- Lengthens the lever of a balance's weighing cell. 4,000 a year.
- Datum: pivot axis, mid-plane; x right, y rearward, z up, in mm.
- Lever: 22 wide, y 1.5 to 25, inside a 20 wide block; the fork goes on from above. Cross pins, 3 thick, at y 4 and 22; M3 screws from both sides at y 10 and 16.5; all z −6.
- Coil hub: hangs at y 61, z −14, on a 5.94 spigot.
- Stop: 5 mm neck at y 84, allows 0.3 each way; overload presses 12 x 5 / 84 = 0.7 N.
- Light barrier: slot 3.2 wide at x 11.7, y 61; beam z 5.5.
- Magnet hood: over the arms from y 42 to 80, underside at z 1; a hole in it, 4 (x) by 11 (y) at x 11.7, y 61, lets the vane through.
- Adjustment weight: 21 g, lowered often. Its 5 mm necks, x ±9 to ±13.3, must land with their axis at y −51, z 0. Lifter cheeks from x ±14.5.
- Trim nuts: M3 studs at x ±20.5, y 13, from z 6 up.

Everything on the lever adds mass to a fine pivot, so I fold the fork from one 1.21 mm aluminium sheet. Two arms run along the lever. A floor joins them only at the rear, over the coil hub and round the stop's neck, so the fork drops over the block.

Notches open at the bottom sit on the lever's pins. The front one is 3.04 mm wide and locates; the rear one, at 3.6 mm, forgives the pins' spacing. Above the rear notch 2.5 mm of each arm remain. The stop's 0.7 N bends them with 44 N mm, about 18 MPa.

At the front, 90° vees catch the weight's necks and bring their axis level with the pivot. Vees and notches are wire-eroded through both arms at once, so they line up. The vees are bare aluminium; how they wear over many landings is to be tested.

The right arm rises into a vane with a 4 x 1.2 mm slit for the light beam. Two ears bent outward carry the trim studs. The stop's hole is 6 mm, 0.5 mm clear of the neck all round.

The model, in build123d:

```python
"""Lever fork. Lengthens the lever: coil seat and slit vane at the rear, ears for the trim nuts, vees for the weight at the front. The pivot axis lies at y 45, z 62."""

from math import sqrt
from build123d import *

CUT = Mode.SUBTRACT
SIDES = (-1, 1)
CLEAR = {1.6: 1.8, 2.2: 2.5, 3: 3.4, 4: 4.5}
land_w = 22
pivot_z = 62
lever_bolt_ys, lever_pin_ys, lever_bolt_z, lever_pin = (55, 61.5), (49, 67), 56, (3, 24)
coil_y = 106
hub_spigot_d = 6
sheet_t = 1.21
fork_x, fork_z, fork_y, arm_z, hood_arm_z = land_w / 2 + 0.05, 48, (88, 134), (52, 63), 60
ear_y = (50, 66)
ear_z = 68
ear_x = 26
trim_x = 20.5
vane_w, vane_top, slit_z = 8, 70.5, 67.5
slit = (4, 1.2)  # as wide as the sheet is thick
stop_y = 129
stop_neck = 5
stop_sway = 0.5
weight_y = -6
weight_neck = 5


def outline(corners):
    """A sketch through corners (u, v) or (u, v, radius)."""
    with BuildSketch() as sketch:
        Polygon(*[c[:2] for c in corners], align=None)
        for u, v, r in (c for c in corners if len(c) > 2):
            fillet(sketch.vertices().sort_by_distance((u, v, 0))[0], r)
    return sketch.sketch


def patch(u0, u1, v0, v1, r=0):
    return outline([(u, v, r) if r else (u, v) for u, v in ((u0, v0), (u1, v0), (u1, v1), (u0, v1))])


def centred(size, at=(0, 0), r=0):
    return patch(at[0] - size[0] / 2, at[0] + size[0] / 2, at[1] - size[1] / 2, at[1] + size[1] / 2, r)


def discs(spots, d):
    with BuildSketch() as sketch:
        with Locations(*spots):
            Circle(d / 2)
    return sketch.sketch


def prism(sketch, start, end, taper=0, mode=Mode.ADD, plane=Plane.XY):
    """Extrudes a sketch from one level of a plane to another, narrowing by the taper."""
    solids = [Solid.extrude(face, (0, 0, abs(end - start))) for face in sketch.faces()]
    if taper:
        solids = [s.draft([f for f in s.faces() if abs(f.normal_at().Z) < 0.5], Plane.XY, taper) for s in solids]
    solids = [plane.offset(start) * (s if end > start else s.mirror(Plane.XY)) for s in solids]
    return solids[0] if mode == Mode.PRIVATE else add(solids, mode=mode)


def across(corners, half=150, mode=Mode.ADD):
    """Extrudes a side view (y, z) across the balance."""
    return prism(outline(corners), -half, half, mode=mode, plane=Plane.YZ)


def along(sketch, y0, y1, taper=0, mode=Mode.ADD):
    """Extrudes a front view (x, z) from y0 to y1."""
    return prism(sketch, -y0, -y1, taper, mode, Plane.XZ)


def folded(inside, t):
    """The section of a sheet bent at a radius of its thickness; it lies to the right of a square path."""
    points = [Vector(p) for p in inside]
    ways = [(b - a).normalized() for a, b in zip(points, points[1:])]
    rights = [Vector(w.Y, -w.X) * t for w in ways]
    near, far = [inside[0]], [tuple(points[0] + rights[0])[:2]]
    for k, point in enumerate(points[1:-1]):
        left_turn = ways[k].cross(ways[k + 1]).Z > 0
        near.append((point.X, point.Y, t if left_turn else 2 * t))
        far.append((*tuple(point + rights[k] + rights[k + 1])[:2], 2 * t if left_turn else t))
    return outline(near + [inside[-1], tuple(points[-1] + rights[-1])[:2]] + far[::-1])


lever_bolts, lever_pins = ([(y, lever_bolt_z) for y in ys] for ys in (lever_bolt_ys, lever_pin_ys))
trim_spots = [(s * trim_x, sum(ear_y) / 2) for s in SIDES]


def fork_seats(stock=0):
    """What the wire finishes through both arms in one set-up: the weight's vees, and the notches that sit on the lever's pins."""
    low, high = arm_z[0] - 1, arm_z[1] + 1
    vee, roof = pivot_z - weight_neck / sqrt(2) + stock * sqrt(2), lever_bolt_z + lever_pin[0] / 2 - stock
    seats = [[(weight_y - high + vee, high), (weight_y, vee, 0.6), (weight_y + high - vee, high)]]
    for y, more in zip(lever_pin_ys, (0.02, 0.3)):
        half = lever_pin[0] / 2 + more - stock
        seats.append([(y - half, low), (y + half, low), (y + half, roof, 0.6), (y - half, roof, 0.6)])
    return seats


stock = 0

front, root, ear = weight_y - 8, fork_z + 2 * sheet_t, ear_z - 3
(low, high), rear = arm_z, hood_arm_z
with BuildPart() as fork:
    along(folded([(-fork_x, vane_top), (-fork_x, fork_z + sheet_t), (fork_x, fork_z + sheet_t), (fork_x, vane_top)], sheet_t), front, fork_y[1])
    across([(front, low, 1), (fork_y[0], low, 0.6), (fork_y[0], fork_z - 1), (fork_y[1], fork_z - 1), (fork_y[1], root + 4, 1), (coil_y + 12, rear, 1), (coil_y + vane_w / 2, rear, 0.6),
            (coil_y + vane_w / 2, vane_top, 1), (coil_y - vane_w / 2, vane_top, 1), (coil_y - vane_w / 2, rear, 0.6), (ear_y[1], rear, 0.6), (ear_y[1], ear), (ear_y[0], ear), (ear_y[0], high, 0.6),
            (front, high, 1)], mode=Mode.INTERSECT)
    along(folded([(fork_x, ear), (fork_x, ear_z), (ear_x, ear_z)], sheet_t), *ear_y)
    along(folded([(-ear_x, ear_z), (-fork_x, ear_z), (-fork_x, ear)], sheet_t), *ear_y)
    prism(patch(-2 * fork_x, 0, coil_y - vane_w, coil_y + vane_w), rear, vane_top, mode=CUT)
    prism(centred(slit, (coil_y, slit_z)), 0, 2 * fork_x, mode=CUT, plane=Plane.YZ)
    prism(discs(lever_bolts, CLEAR[3]), -2 * fork_x, 2 * fork_x, mode=CUT, plane=Plane.YZ)
    prism(discs([(0, stop_y)], stop_neck + 2 * stop_sway) + discs([(0, coil_y)], hub_spigot_d), fork_z, root, mode=CUT)
    prism(discs(trim_spots, 3), ear, ear_z, mode=CUT)
    for corners in fork_seats(stock):
        across(corners, mode=CUT)

result = fork.part
```
